Please design the piston for a 25 mm bore air cylinder; we make 20,000 a year. It turns air pressure into force on the rod, 736 N at proof pressure, and moves at up to 0.7 m/s.

The rod, 9.97 mm in diameter, comes in from the front. Its end face is a ring from 6 to 9.2 mm. An M6 x 20 screw from the rear, through a washer 2 mm thick, clamps piston and rod with about 4.2 kN and must enter the rod by at least 10 mm.

The piston carries:
- a two-way seal, free size 16.6 to 25.8 mm, 2.8 mm wide
- a split guide ring, 22 to 24.9 mm, 4 mm wide
- a 9.5 x 1.5 O-ring that seals on the rod
- on the front, a rubber bumper 3 mm thick with an 11.6 mm bore, opening to 14.8 mm at 1.2 mm from the piston's face

Metal must not touch the bore.

The body is 24.4 mm across, 0.3 mm clear of the bore all round. The guide ring bears after 0.05 mm, so the metal stays off.

The rod sits in a socket that runs 8 mm into the body. The floor behind it is 7.5 mm thick, which lets the screw enter the rod by 20 - 2 - 7.5 = 10.5 mm. Rod and floor meet on a ring from 6.4 to 9.2 mm, 34 mm². Clamp and air load together give 4,900 / 34 = 144 MPa, about half the yield of 6061-T6.

The seal's groove is 17 mm across and squeezes it by 13%. The O-ring's groove in the socket is 12.3 mm across and squeezes it by 22%. Between these two grooves 2.35 mm of metal remains.

In front, a 12 mm hub with a 14.4 mm lip keeps the bumper. The lip ends 2 mm from the face, 1 mm below the rubber.

Socket and grooves are turned in one chucking, which keeps them concentric.

The part in OpenSCAD (millimetres):

```openscad
// Piston.

$fn = 96;

BORE = 25;
EDGE = 0.3;  // edge break
ROD_D = 10;
PISTON_D = 24.4;
PISTON_L = 15.5;
SOCKET_L = 8;  // takes the rod's end
// in the socket, for the rod O-ring
RING_GROOVE_D = 12.3;
RING_GROOVE_W = 2.1;
RING_GROOVE_Z = 4;
SEAL_GROOVE_D = 17;
SEAL_GROOVE_W = 3.2;
SEAL_GROOVE_Z = 3;
WEAR_GROOVE_D = 22;
WEAR_GROOVE_W = 4.2;
WEAR_GROOVE_Z = 9.5;
SCREW_HOLE_D = 6.4;
HUB_D = 12;
HUB_L = 2;
LIP_D = 14.4;
LIP_Z = 1.2;
eps = 0.01;

// The profile of a round piece, from [diameter, z] corners.
module half_section(points) {
    polygon([for (p = points) [p[0] / 2, p[1]]]);
}

// The profile of a plain ring or groove.
module band(inner, outer, z, length) {
    half_section([[inner, z], [outer, z], [outer, z + length], [inner, z + length]]);
}

// The profile of the hub and lip that keep a bumper.
module hub(bore) {
    half_section([[bore, 0], [HUB_D, 0], [HUB_D, LIP_Z], [LIP_D, LIP_Z], [LIP_D, HUB_L], [bore, HUB_L]]);
}

// The profile of the piston's body, with its screw hole and broken outer edges.
module body() {
    half_section([
        [SCREW_HOLE_D, 0],
        [PISTON_D - 2 * EDGE, 0],
        [PISTON_D, EDGE],
        [PISTON_D, PISTON_L - EDGE],
        [PISTON_D - 2 * EDGE, PISTON_L],
        [SCREW_HOLE_D, PISTON_L]
    ]);
}

rotate_extrude() {
    difference() {
        body();
        band(SEAL_GROOVE_D, BORE, SEAL_GROOVE_Z, SEAL_GROOVE_W);
        band(WEAR_GROOVE_D, BORE, WEAR_GROOVE_Z, WEAR_GROOVE_W);
        band(0, ROD_D, -eps, SOCKET_L + eps);
        band(0, RING_GROOVE_D, RING_GROOVE_Z, RING_GROOVE_W);
    }
    mirror([0, 1]) hub(ROD_D);
}
```
